A servo motor swivels a welding robot through a spur gear pair; this is the small gear on the motor's shaft.

- Shaft: 19 mm, with a 6 mm parallel key, pointing down. Heights count up from its end; the motor's face is at 50 mm.
- Mating gear: 80 teeth, module 2, pressure angle 20°, hardened. Its teeth lie from 1 to 15 mm, and the axes are 100 mm apart.
- Torque 2.9 N m rated and about 9 N m peak, in both directions, at up to 4,800 rpm.
- The gear goes in and out with the motor, through a 50 mm bore. There are 4 mm of room below the shaft's end.
- It runs in grease, and must not creep along the shaft.
- 2,000 a year.

The centre distance fixes the count: 2 × 100 / 2 − 80 = 20 teeth. That makes the pitch diameter 40 mm and the tip diameter 44 mm, which passes the 50 mm bore with 3 mm all round.

Peak torque puts 9 / 0.020 = 450 N on the teeth, reversing all day at speed. The gear is hobbed from 42CrMo4 and hardened. Each tooth is thinned by 0.12 mm for backlash.

The teeth are 16 mm long and overlap the mating gear by 1 mm at each end, so small errors in height do not narrow the contact. A 32 mm hub continues to 30 mm, giving the key its length.

The keyway's corners lie 12.7 mm from the axis and the tooth roots at 17.5 mm, so 4.8 mm of steel remain over it under the teeth. In the hub it is 16 − 12.7 = 3.3 mm, the thinnest place. Peak torque pushes on the key with 9 / 0.0095 = 950 N, which that wall bears easily. An M5 set screw in the hub, opposite the key, holds the gear along the shaft.

CAD program (build123d, mm):

```python
"""S pinion."""

import math
from typing import NamedTuple
from build123d import *

WAYS = {"+X": (1, 0, 0), "-X": (-1, 0, 0), "+Y": (0, 1, 0), "-Y": (0, -1, 0), "+Z": (0, 0, 1), "-Z": (0, 0, -1)}
PITCH = {3: 0.5, 4: 0.7, 5: 0.8, 6: 1, 8: 1.25, 10: 1.5, 12: 1.75, 16: 2}
LEAD = 0.5  # lead-in chamfer of seats and spigots
SLOT_PLAY, SLOT_TRAVEL = 0.02, 2  # a dowel's slot is this much wider and longer than the dowel
HOME_PIN = 4


class Seat(NamedTuple):
    """A machined round recess, open toward way; at is the middle of its floor. A fitting one has a lead-in at the height mouth."""
    way: str
    at: tuple
    d: float
    high: float
    mouth: float = 0


class Spigot(NamedTuple):
    """A machined round pilot that stands toward way; at is the middle of the face round it, which is that wide."""
    way: str
    at: tuple
    d: float
    high: float
    wide: float


class Flat(NamedTuple):
    """A machined rectangular face, open toward way; at is its middle, about which it may be turned."""
    way: str
    at: tuple
    long: float
    wide: float
    high: float
    corner: float = 0
    turn: float = 0


class Slot(NamedTuple):
    """A milled slot for a dowel of that diameter, open toward way; at is the middle of its floor. Its flanks fit, and its length takes up what the dowel's place strays."""
    way: str
    at: tuple
    d: float
    high: float
    turn: float


class Holes(NamedTuple):
    """Like holes with their mouths at the given points; the way of slanted ones is a vector. kind: drill, tap or ream."""
    way: str
    at: list
    d: float
    deep: float
    kind: str = "drill"
    through: bool = False


def facing(way, at=(0, 0, 0)):
    """The plane through a point that looks along way."""
    return Plane(at, (0, 1, 0) if way[1] == "X" else (1, 0, 0), WAYS[way]) if way in WAYS else Plane(at, z_dir=way)


def spaced(count, first=0):
    return [first + 360 * k / count for k in range(count)]


class Motor(NamedTuple):
    frame: float
    flange: float
    circle: float
    screw: int
    pilot: float
    pilot_long: float
    shaft: float
    shaft_long: float
    stator: float
    brake: float
    encoder: float
    encoder_d: float


MOTOR_850 = Motor(130, 12, 145, 8, 110, 6, 19, 50, 76, 32, 38, 84)
MOTOR_450 = MOTOR_850._replace(stator=56)
KEY = 6
S_MODULE = 2
S_PINION_TEETH = 20
R_MODULE = 1.25
T_MODULE = 0.8
KEYWAY = 12.3
THINNING = {S_MODULE: 0.12, R_MODULE: 0.075, T_MODULE: 0.05}  # of each tooth; the backlash takes up what hardening and the bearing seats put the teeth out by
S_PINION_HOB = (S_MODULE, S_PINION_TEETH, 0, 16)
S_PINION = [(S_MODULE * (S_PINION_TEETH + 2), 0, 16), (32, 16, 30)], [(MOTOR_450.shaft, 0, 30)], 0.3
S_PINION_SCREW = Holes("-X", [(-16, 0, 23)], 5, 7, "tap", True)


def outline(way, level, corners, inset=0):
    """A polygon (u, v, corner radius) across way, at that coordinate; u and v are the other two of x, y, z."""
    k = "XYZ".index(way[1])
    plane = facing(way, tuple(level * (i == k) for i in range(3)))
    points = [tuple(plane.to_local_coords(Vector(*c[:2][:k], level, *c[:2][k:])))[:2] for c in corners]
    with BuildSketch(plane) as sketch:
        Polygon(*points, align=None)
        for point, corner in zip(points, corners):
            if len(corner) > 2:
                fillet(sketch.vertices().sort_by_distance(point)[0], corner[2])
        if inset:
            offset(amount=-inset)
    return sketch.sketch


def turned(profile, way="+Z", at=(0, 0, 0)):
    """A closed profile (radius, length along way, corner radius) revolved about the line through at."""
    with BuildPart() as part:
        revolve(outline("-Y", 0, profile), Axis.Z)
    return part.part.moved(facing(way, at).location)


def stepped(steps, bore=False, lead=LEAD):
    """The profile of a shaft or bore from (diameter, from, to) rows, with its proud corners chamfered."""
    sign, points = (-1 if bore else 1), []
    for k, (d, start, end) in enumerate(steps):
        for level, other, inward in ((start, k - 1, 1), (end, k + 1, -1)):
            rise = sign * (d - steps[other][0]) / 2 if 0 <= other < len(steps) else d
            corner = [(d / 2 - sign * lead, level), (d / 2, level + inward * lead)] if d and rise > 1.5 * lead else [(d / 2, level)]
            points += corner[::inward]
    return points


def sleeve(outside, inside=None, lead=LEAD):
    """A turned body along z from rows of (diameter, from, to)."""
    return turned(stepped(outside, lead=lead) + stepped(inside or [(0, outside[0][1], outside[-1][2])], True, lead)[::-1])


def drilled(holes):
    """Diameter and full depth of the drill that makes or prepares these holes."""
    if holes.kind == "tap":
        return round(holes.d - PITCH[holes.d] + 0.01, 1), holes.deep + (1 if holes.through else 2.5 * PITCH[holes.d])
    if holes.kind == "ream":
        return holes.d - (0.25 if holes.d > HOME_PIN else 0.1), holes.deep + 1
    return holes.d, holes.deep + 0.5 * holes.through


def room_of(cut):
    """The solids that a seat, spigot, flat, slot or set of holes takes away."""
    if isinstance(cut, Slot):
        with BuildPart() as part:
            with BuildSketch(facing(cut.way, cut.at)):
                SlotCenterToCenter(SLOT_TRAVEL, cut.d + SLOT_PLAY, cut.turn)
            extrude(amount=cut.high)
        return [part.part]
    if isinstance(cut, Flat):
        with BuildPart() as part:
            with BuildSketch(facing(cut.way, cut.at)):
                RectangleRounded(cut.long, cut.wide, cut.corner, cut.turn) if cut.corner else Rectangle(cut.long, cut.wide)
            extrude(amount=cut.high)
        return [part.part]
    r = cut.d / 2
    if isinstance(cut, Spigot):
        return [turned([(r, 0), (cut.wide / 2, 0), (cut.wide / 2, cut.high), (r, cut.high)], cut.way, cut.at)]
    if isinstance(cut, Seat):
        mouth = [(r, cut.high - LEAD), (r + LEAD, cut.high)] if cut.mouth == cut.high else [(r, cut.high)]
        return [turned([(0, 0), (r, 0), *mouth, (0, cut.high)], cut.way, cut.at)]
    d, deep = drilled(cut)
    if cut.through:
        end = [(r, -deep), (0, -deep)]
    else:
        end = ([(r, -cut.deep), (d / 2, -cut.deep)] if d < cut.d else []) + [(d / 2, -deep), (0, -deep - 0.3 * d)]
    hole = turned([(0, 0), (r, 0), *end])
    return [hole.moved(facing(cut.way, at).location) for at in cut.at]


def machine(*cuts):
    """Cuts seats, flats and holes into the part that is being built."""
    add([room for cut in cuts for room in room_of(cut)], mode=Mode.SUBTRACT)


def flank(module, teeth, backlash, radius):
    """Half the angle of an involute tooth at a radius, in degrees (pressure angle 20)."""
    pitch, press = module * teeth / 2, math.radians(20)
    here = math.acos(min(pitch * math.cos(press) / radius, 1))
    return math.degrees((math.pi * module / 2 - backlash) / (2 * pitch) + math.tan(press) - press - math.tan(here) + here)


def gap_flanks(module, teeth, top, thinning):
    """Root, foot, middle and tip of the two flanks of the gap on +x."""
    root = module * (teeth / 2 - 1.25)
    foot = max(root + 0.3 * module, module * teeth / 2 * math.cos(math.radians(20)))
    return [[Vector(r, 0).rotate(Axis.Z, side * (180 / teeth - flank(module, teeth, thinning, r))) for r in (root, foot, (foot + top) / 2, top)] for side in (-1, 1)]


def gap_edges(first, second):
    return [Edge.make_three_point_arc(*first[:0:-1]), Edge.make_line(first[1], first[0]), Edge.make_line(first[0], second[0]), Edge.make_line(*second[:2]), Edge.make_three_point_arc(*second[1:])]


def gear_outline(module, teeth):
    """Spur teeth about z, one of them on +x."""
    top, edges = module * (teeth / 2 + 1), []
    first, second = gap_flanks(module, teeth, top, THINNING[module])
    tip = Edge.make_three_point_arc(second[-1], Vector(top, 0).rotate(Axis.Z, 180 / teeth), first[-1].rotate(Axis.Z, 360 / teeth))
    for angle in spaced(teeth, 180 / teeth):
        edges += [edge.rotate(Axis.Z, angle) for edge in (*gap_edges(first, second), tip)]
    return Wire(edges)


def lathe_piece(blank, cuts=(), teeth=None, cone=None):
    """A turned piece with its teeth, flats and holes. cone: radius and length at the tip and at the foot of a tapered end."""
    outside, *rest = blank
    if teeth:
        module, count, start, end = teeth
        outside = [(module * (count - 3) if (a, b) == (start, end) else d, a, b) for d, a, b in outside]
    with BuildPart() as part:
        add(sleeve(outside, *rest))
        if cuts:
            machine(*cuts)
        if cone:
            add(turned([*cone, (cone[1][0], cone[0][1])]), mode=Mode.SUBTRACT)
        if teeth:
            extrude(Face(gear_outline(module, count), [Wire.make_circle(module * (count - 5) / 2)]).moved(Pos(0, 0, start)), end - start, dir=(0, 0, 1))
    return part.part


with BuildPart() as part:
    add(lathe_piece(S_PINION, [S_PINION_SCREW], S_PINION_HOB))
    Box(KEYWAY, KEY, S_PINION[0][-1][2], align=(Align.MIN, Align.CENTER, Align.MIN), mode=Mode.SUBTRACT)  # DIN 6885

result = part.part
```
